One side of a robot's wrist swings on a reducer. The other side needs a hollow pivot, and that is your part. It turns ±122° with the aluminium hand, and a drive shaft runs through it.

Measure z along the swing axis from the wrist's centre. The hand has a 64 mm bore from z = 38 to 92, with two M10 set screws pointing inward at z = 55. The fork holds a 65 × 100 × 18 ball bearing from z = 112 to 130, and its inner ring must be kept from moving outward. The 17 mm drive shaft does up to 3,900 rpm in two 17 × 35 × 10 bearings, with a 17 × 35 × 7 seal at the outer end to hold the hand's oil. A pulley begins at z = 139.

The pivot takes up to 9 kN sideways and has to stay tight in the hand up to 110 °C. Ten a year.

Every surface that matters is round and on one axis, so it is turned from 42CrMo4 and ground on its fits. It runs from z = 38 to 136.

The spigot is ground 0.08 to 0.09 mm over the measured bore of its own hand, and the two stay a pair. The model has it at 64.085 mm, for a bore of exactly 64 mm. Aluminium outgrows steel by about 64 × 11.5 × 10⁻⁶ × 90 = 0.066 mm between 20 and 110 °C, which leaves at least 0.014 mm of press. A spigot of 64.07 mm for every hand would keep only 0.004 mm at nominal size. That is too little: an H7 bore may be 0.03 mm larger, and the joint would then be loose from about 74 °C, 0.026 mm short at 110 °C. As a second hold, a groove 10.2 mm wide takes the tips of the two set screws.

From z = 100 the journal steps up to 65 mm for the fork's bearing. A 74 mm head, 6 mm thick, keeps the inner ring in place.

Inside, a 35 mm seat at each end takes the shaft's bearings, and the outer one is 18 mm deep to hold the seal too. The 25 mm bore between them leaves shoulders for both. Its thick wall sees only about 10 MPa from the side load.

CAD program (OpenSCAD, mm):

```openscad
// Trunnion. Two set screws in the hand stand in its groove.

$fn = 96;
eps = 0.01;

FORK_CHEEK = [108, 130];
HAND_BALL = 100;
SEAL_ROOM = 8;
CARTRIDGE_FLANGE = [116, 6];
TRUNNION_D = 64;
TRUNNION_FROM = 38;
FORK_BEARING = [65, 100, 18];
TRUNNION_PRESS = 0.085;  // ground 0.08 to 0.09 over the measured bore of its own hand, it stays tight to 110 C
TRUNNION_GROOVE = [58, 50, 60.2];
PRESS = 0.06;

module rod(d, z_from, z_to) {
    translate([0, 0, z_from]) cylinder(d = d, h = z_to - z_from);
}

// True where step k stands proud of its neighbour j, or ends the piece.
function has_edge(steps, k, j, way) =
    j < 0 || j == len(steps) || (steps[k][0] - steps[j][0]) * way > 0;

// The [radius, z] points along steps [diameter, from, to], with a lead-in at each edge.
function chamfered(steps, chamfer, inside = false) =
    let (way = inside ? -1 : 1)
    [for (k = [0 : len(steps) - 1])
        let (r = steps[k][0] / 2, z0 = steps[k][1], z1 = steps[k][2])
        each concat(
            has_edge(steps, k, k - 1, way)
                ? [[r - way * chamfer, z0], [r, z0 + chamfer]] : [[r, z0]],
            has_edge(steps, k, k + 1, way)
                ? [[r, z1 - chamfer], [r - way * chamfer, z1]] : [[r, z1]]
        )
    ];

function reversed(points) = [for (i = [len(points) - 1 : -1 : 0]) points[i]];

// A round piece along Z: its outside and its bore as steps [diameter, from, to].
module turned(outside, bore, chamfer = 0.5) {
    rotate_extrude()
        polygon(concat(chamfered(outside, chamfer), reversed(chamfered(bore, chamfer, true))));
}

BEARING_6003 = [17, 35, 10];

module groove(floor_d, z_from, z_to) {
    difference() {
        rod(2 * floor_d, z_from, z_to);
        rod(floor_d, z_from - eps, z_to + eps);
    }
}

// A flanged sleeve with a 6003 seat at each end, and room for a seal outside the outer one.
module bearing_sleeve(steps, head, chamfer) {
    outside = BEARING_6003[1];
    width = BEARING_6003[2];
    start = steps[0][1];
    end = FORK_CHEEK[1] + CARTRIDGE_FLANGE[1];
    seat = end - SEAL_ROOM - width;
    turned(
        concat(steps, [[head, FORK_CHEEK[1], end]]),
        [[outside, start, start + width], [25, start + width, seat], [outside, seat, end]],
        chamfer
    );
}

module trunnion() {
    difference() {
        bearing_sleeve(
            [
                [TRUNNION_D + TRUNNION_PRESS, TRUNNION_FROM, HAND_BALL],
                [FORK_BEARING[0] + PRESS / 4, HAND_BALL, FORK_CHEEK[1]]
            ],
            head = FORK_BEARING[0] + 9,
            chamfer = 0.4
        );
        groove(TRUNNION_GROOVE[0], TRUNNION_GROOVE[1], TRUNNION_GROOVE[2]);
    }
}

trunnion();
```
